A free roller close to a conveyor's drive pulley bends the returning belt upward, so that it wraps further round the pulley; this part is the roller's body, 300 a year. It takes two bought bearings, whose cups are 57.66 mm in diameter and 13 mm deep behind a 63.5 mm rim and whose inner races stand 5.85 mm outside the body's ends, and the roller needs 1 mm of end play between frames 457.2 mm apart. The belt, 355.6 mm wide and free to drift 35 mm either way, presses on it with about 280 N at 0.30 m/s, a guard's edge lies 35 mm below its axis, and it runs 16 hours a day indoors and dry.

The bearings set nearly every size here. The length is what they leave between the frames: 457.2 − 2 × 5.85 − 1 = 444.5 mm. That also covers the drifting belt, which needs 426 mm.

S235 tube of 63.5 mm matches the bearings' rims and clears the guard by 3.3 mm. Its wall is 3.1 mm, for a bore of 57.3 mm. Each end is then skimmed by 0.14 mm a side to 57.58 mm, so the cups press in with 0.08 mm of interference. With a wall under 2.96 mm the bore would already be too large to skim.

The seats are 14 mm deep for cups of 13 mm, with a small lead-in at the mouth.

Strength is no issue: 140 N × (216 − 89) mm = 18 N m, or 2 MPa. The tube is sawn to length, and zinc plated after skimming.

The model, in build123d:

```python
"""Snub tube."""

from collections import namedtuple
from build123d import *

INCH = 25.4
Roller = namedtuple("Roller", "d wall length hexagon axle cup race spring wire free")
CARRIER = Roller(48.3, 1.7, 17.5 * INCH, 7 / 16 * INCH, 19.5 * INCH, 1.78 * INCH, 19, 16.4, 1.4, 50)
SNUB = CARRIER._replace(d=2.5 * INCH, wall=3.1, hexagon=11 / 16 * INCH, cup=2.27 * INCH, race=27, spring=24.8, wire=1.8, free=62)
CUP_PRESS = 0.08
CUP_SEAT_L, CUP_SEAT_LEAD = 14, 0.3  # skimmed in the tube's bore


def cup_seat(roller):
    return roller.cup - CUP_PRESS


roller = SNUB

end, seat, bore = roller.length / 2, cup_seat(roller) / 2, roller.d / 2 - roller.wall
with BuildPart() as tube:
    with BuildSketch(Plane.XZ):
        Polygon((bore, 0), (roller.d / 2, 0), (roller.d / 2, end), (seat + CUP_SEAT_LEAD, end), (seat, end - CUP_SEAT_LEAD), (seat, end - CUP_SEAT_L), (bore, end - CUP_SEAT_L - 2 * (seat - bore)), align=None)
        mirror(about=Plane.XZ)
    revolve(axis=Axis.Z)

result = tube.part
```
